A fixed tubular shell, 156 mm outside and 150 inside, holds the two motors of an underwater auger. Each of its two ends needs a ring, welded to the tube, that carries the rotor's bearing carrier. The carrier's flange is 159 in diameter and sits on the ring's outer face, which is the datum and stands 26 from the tube's end. Its spigot of 134.94 enters 8 deep, and six M6 screws on a 147 circle hold it. The motor hangs on the carrier and goes in with it; its flange is 131 across. Round the ring turns the rotor's core, with a bore of 164. A collar on the core's inner end, with a bore of 162, slides over the ring when the rotor goes on, and then turns round the tube. A jam puts 200 N m of torque on the joint, 1.5 kN sideways at 190 outside the datum, and 3.3 kN outward, 135 off the axis. The place is wet and silty. 120 a year.

The ring has to fit between a motor that passes through it and a core that turns round it. A bore of 135 clears the motor's flange by 2 a side and centres the carrier's spigot. An outside of 159 matches the flange and leaves 2.5 to the core, and 1.5 to its collar as that slides over. That leaves about 3 mm of metal on each side of the M6 threads.

I turn it from 304, which welds to a stainless tube. Behind the 26 mm body a spigot of 149.4, 5 long, centres it in the tube. Welding pulls the ring out of round, so the bore keeps stock until then and is finished afterwards, together with the threads. To keep that cut short, only the first 12 mm are at size; behind them the bore opens to 136.

The jam bends the joint with 285 and 446 N m at right angles, 530 in all. The worst screw then takes 4 × 530 / (6 × 0.147) + 3,300 / 6 = 3.0 kN, which an M6 bears.

The model, in CadQuery:

```python
"""Drum ring."""

import math
import cadquery as cq

PITCH = 1.0  # ISO metric coarse, M6

DRUM_D = 159
DRUM_BORE = 135
DRUM_BOLTS_D = 147
DRUM_TUBE_D = 156  # the tube's outside, 3 clear of the collar on the rotor's core
DRUM_WALL = 3
DRUM_RING_L = 26
DRUM_LAND = 12
DRUM_THREAD = (6, 13)

spigot = DRUM_TUBE_D - 2 * DRUM_WALL - 0.6

# Half the section of the ring, chamfers included
ring = (
    cq.Workplane("XZ")
    .polyline([
        (DRUM_BORE / 2 + 1, 0),
        (DRUM_BORE / 2, -1),
        (DRUM_BORE / 2, -DRUM_LAND),
        (DRUM_BORE / 2 + 0.5, -DRUM_LAND - 0.5),
        (DRUM_BORE / 2 + 0.5, -DRUM_RING_L - 5),
        (spigot / 2 - 1, -DRUM_RING_L - 5),
        (spigot / 2, -DRUM_RING_L - 4),
        (spigot / 2, -DRUM_RING_L),
        (DRUM_D / 2 - 1.5, -DRUM_RING_L),
        (DRUM_D / 2, -DRUM_RING_L + 1.5),
        (DRUM_D / 2, -0.5),
        (DRUM_D / 2 - 0.5, 0),
    ])
    .close()
    .revolve(360, (0, 0), (0, 1))
)

# Blind threads down from the top, drilled three pitches deeper
d, depth = DRUM_THREAD
core, floor = d - PITCH, depth + 3 * PITCH
tap = (
    cq.Workplane("XZ")
    .polyline([
        (0, 0),
        (d / 2, 0),
        (d / 2, -depth),
        (core / 2, -depth),
        (core / 2, -floor),
        (0, -floor - core / 2 / math.tan(math.radians(59))),
    ])
    .close()
    .revolve(360, (0, 0), (0, 1))
)
taps = (
    cq.Workplane("XY")
    .polarArray(DRUM_BOLTS_D / 2, 30, 360, 6)
    .eachpoint(lambda loc: tap.val().moved(loc), True)
)

result = ring.cut(taps)
```
